In a robot vacuum, air leaves the removable dust bin sideways and enters a blower from below. Design the duct between them. Datum: blower axis and top of the chassis floor; x left, y rearward, in mm.

- Bin outlet: 34 wide, 4.6 to 17.4 high, centred at (-40.3, 5.0). Its face is turned 11.5 degrees and its foot leans 0.6 degrees away from the duct, so the bin closes on it as a wedge when pushed in forward.
- A 3 mm foam gasket between bin and duct is to be squeezed by 30%.
- Blower: underside 22.6 high, inlet 28 across. A 4 mm foam ring seals it, squeezed by about a third.
- Two blower ears, 2 thick with 6 mm holes, at (-25.7, 30.6) and (27.3, -29.3). Rubber washers, 3 thick, go above and below each, lightly squeezed so that the blower floats. A steel washer, 9 across, under each screw's head holds the upper one.
- Chassis bosses for 2.9 mm screws under the ears, 17.6 high.

Suction is 2,700 Pa. 100,000 a year.

The chassis floor can serve as the duct's bottom, so the part is an open-bottomed box that draws straight off the mould's core. It is injection moulded in ABS, with 2.4 mm walls. One slide forms the slanted mouth.

In plan the walls run straight from the mouth to a round end under the blower. The roof lies on the two bosses and has a 30 mm inlet hole. Its top is 20 mm high, which leaves 2.6 mm below the blower and squeezes the foam ring by 35%.

The mouth's seat stands 2.1 mm from the bin's face, for 30% on the gasket, with a land round the window that is 3.8 mm wide above, 4.6 below, 4.0 at the front end and only 2.3 at the rear end, where the walls already draw in. A gasket 3.4 mm wide overhangs it there by about 1 mm and bears on the rest.

At each ear a sleeve, 5.4 mm across and 7.2 mm high, stands on the roof. The screw clamps its steel washer on the sleeve, so the rubber washers keep a 2.6 mm gap, squeezed 13%, as long as the sleeve is not crushed. Its end has about 13.6 mm2 of ABS, which yields at 40 MPa or some 550 N, so the screwdriver's torque must be set to stay below that.

The lower edge only rests on the floor. Leakage there is to be tested.

CAD program (build123d, mm):

```python
"""Fan duct. The origin is the robot's centre on the ground: the blower's axis stands at (108.5, 80), and the top of the chassis floor at z = 14.4."""

import math
from build123d import *

WALL, THIN, DRAFT = 2.4, 2.0, 0.6
NO_DRAFT = 3.05  # walls as low as this are left straight
SIDES = (1, -1)  # rear and front corner of the mouth
BIG_HOLE = 3.4
FAR = 200  # past every edge of the duct
FLOOR = 12
FLOOR_TOP = FLOOR + WALL
FAN_AT = (108.5, 80)
FAN_INLET = 30
FAN_EARS, FAN_EAR_R = (130, -47), 40
DUCT_ROOF, AIR_SILL, AIR_W, AIR_LAND = 32, 19, 34, 3.6
FAN_GAP = 2.6
FAN_SLEEVE = 5.4
FAN_EAR_D = 10.6
GASKET_GAP = 2.1
BIN_Y = 62
BIN_TOP = 70
WEDGE_X = 64
WEDGE_ANGLE = 11.5
WEDGE_MID = 23.5


def polar(r, angle, start=(0, 0)):
    return start[0] + r * math.cos(math.radians(angle)), start[1] + r * math.sin(math.radians(angle))


def lean(height):
    """What the draft takes off a wall over that height."""
    return height * math.tan(math.radians(DRAFT))


def rect(x0, x1, y0, y1, r=0, grow=0):
    with BuildSketch() as sketch:
        with Locations(((x0 + x1) / 2, (y0 + y1) / 2)):
            size = abs(x1 - x0) + 2 * grow, abs(y1 - y0) + 2 * grow
            RectangleRounded(*size, r) if r else Rectangle(*size)
    return sketch.sketch


def centred(w, h, r=0, at=(0, 0)):
    return rect(at[0] - w / 2, at[0] + w / 2, at[1] - h / 2, at[1] + h / 2, r)


def discs(d, *points):
    with BuildSketch() as sketch:
        with Locations(*(points or [(0, 0)])):
            Circle(d / 2)
    return sketch.sketch


def tangents(circles):
    """The circles (centre, radius) that a band round them all touches, each with the angles at which it lies on."""
    reach = lambda c, a: polar(1, a)[0] * c[0][0] + polar(1, a)[1] * c[0][1] + c[1]
    outer = [max(circles, key=lambda c: reach(c, a + 0.37)) for a in range(360)]
    order = [c for c, before in zip(outer, outer[-1:] + outer) if c != before]
    leave = [math.degrees(math.atan2(q[1] - p[1], q[0] - p[0]) - math.acos((r - s) / math.dist(p, q))) for (p, r), (q, s) in zip(order, order[1:] + order[:1])]
    return [(p, r, a, a + (b - a) % 360) for (p, r), a, b in zip(order, leave[-1:] + leave, leave)]


def band(circles):
    arcs = tangents(circles)
    with BuildLine() as line:
        for (p, r, a, b), (q, s, c, _) in zip(arcs, arcs[1:] + arcs[:1]):
            ThreePointArc(polar(r, a, p), polar(r, (a + b) / 2, p), polar(r, b, p))
            Line(polar(r, b, p), polar(s, c, q))
    return line.wire()


def wrap(*circles):
    face = Face(band(circles))
    return Sketch([face if face.normal_at().Z > 0 else -face])


ALONG_X = Plane.YZ  # sketch in y and z, height along +x


def drafted(sketch, root, tip, draft=None, on=Plane.XY):
    """The sketch drawn from root to tip; it narrows toward the tip by the mould's draft."""
    draft = DRAFT * (abs(tip - root) > NO_DRAFT) if draft is None else draft
    plane, solids = on.offset(root), []
    way = plane.z_dir * math.copysign(1, tip - root)
    for face in sketch.faces():
        solid = Solid.extrude(plane * face, way * abs(tip - root))
        walls = [f for f in solid.faces() if abs(f.normal_at().dot(way)) < 0.5]
        solids.append(solid.draft(walls, Plane(plane.origin, z_dir=way), draft) if draft else solid)
    return Part(solids)


def pad(sketch, root, tip, draft=None, on=Plane.XY):
    add(drafted(sketch, root, tip, draft, on))


def pocket(sketch, mouth, floor, draft=None, on=Plane.XY):
    add(drafted(sketch, mouth, floor, draft, on), mode=Mode.SUBTRACT)


FAN_BOSSES = [polar(FAN_EAR_R, a, FAN_AT) for a in FAN_EARS]
FAN_Z = DUCT_ROOF + WALL + FAN_GAP
FAN_CLAMP = FAN_Z + THIN + FAN_GAP


def bin_face(at, angle, z, way=1):
    """A plane on a wall of the bin that looks along that angle (or, inside, against it) and leans by the wall's draft."""
    u, v = polar(1, angle)
    return Plane(origin=(*polar(-lean(BIN_TOP - z), angle, at), z), x_dir=(-way * v, way * u, 0), z_dir=(way * u, way * v, -way * lean(1)))


AIR_MID = polar(WEDGE_MID, 90 - WEDGE_ANGLE, (WEDGE_X, BIN_Y))
WEDGE = bin_face(AIR_MID, -WEDGE_ANGLE, (AIR_SILL + DUCT_ROOF) / 2)


def air_core(start, end):
    """The air's way through the bin's corner and the duct's mouth, between two offsets from that corner's face."""
    half = AIR_W / 2 * math.cos(math.radians(WEDGE_ANGLE))
    return drafted(rect(AIR_MID[1] - half, AIR_MID[1] + half, AIR_SILL, DUCT_ROOF - 0.2, 2), -2 * FAR, 2 * FAR, 0, ALONG_X) & drafted(centred(2 * FAR, FAR), start, end, 0, WEDGE)


def plenum(grow):
    return wrap((FAN_AT, FAN_INLET / 2 + 1.5 + grow), *[((WEDGE_X, AIR_MID[1] + s * (AIR_W / 2 - 1)), 2 + grow) for s in SIDES])


def duct_mouth():
    """The side core that forms the gasket's seat and the window in it."""
    seat = drafted(rect(AIR_MID[1] - 28, AIR_MID[1] + 28, FLOOR_TOP - 3, DUCT_ROOF + 7), WEDGE_X + 15, -FAR, -DRAFT, ALONG_X) & drafted(centred(2 * FAR, FAR), GASKET_GAP, -FAR, 0, WEDGE)
    return seat + air_core(0, GASKET_GAP + WALL + 1)


behind_mouth = lambda depth: Pos(AIR_MID) * Rot(0, 0, -WEDGE_ANGLE) * rect(GASKET_GAP - lean(BIN_TOP - FLOOR_TOP) + depth, FAR, -FAR, FAR)
with BuildPart() as duct:
    for end in (FLOOR_TOP, DUCT_ROOF + WALL):
        pad(plenum(WALL) & behind_mouth(-1), DUCT_ROOF, end)
    pad((plenum(WALL) & behind_mouth(-1)) - behind_mouth(WALL), DUCT_ROOF + WALL, DUCT_ROOF + AIR_LAND)  # the rest of the gasket's seat
    pad(wrap((FAN_AT, FAN_INLET / 2 + 9), *[(at, FAN_EAR_D / 2) for at in FAN_BOSSES]), DUCT_ROOF, DUCT_ROOF + WALL)
    pad(discs(FAN_SLEEVE, *FAN_BOSSES), DUCT_ROOF + WALL, FAN_CLAMP)  # the screws clamp on these, and the fan floats in rubber
    pocket(plenum(0) & behind_mouth(WALL), FLOOR_TOP, DUCT_ROOF)
    add(duct_mouth(), mode=Mode.SUBTRACT)
    pocket(discs(FAN_INLET, FAN_AT), DUCT_ROOF, DUCT_ROOF + WALL)
    pocket(discs(BIG_HOLE, *FAN_BOSSES), DUCT_ROOF, FAN_CLAMP)

result = duct.part
```
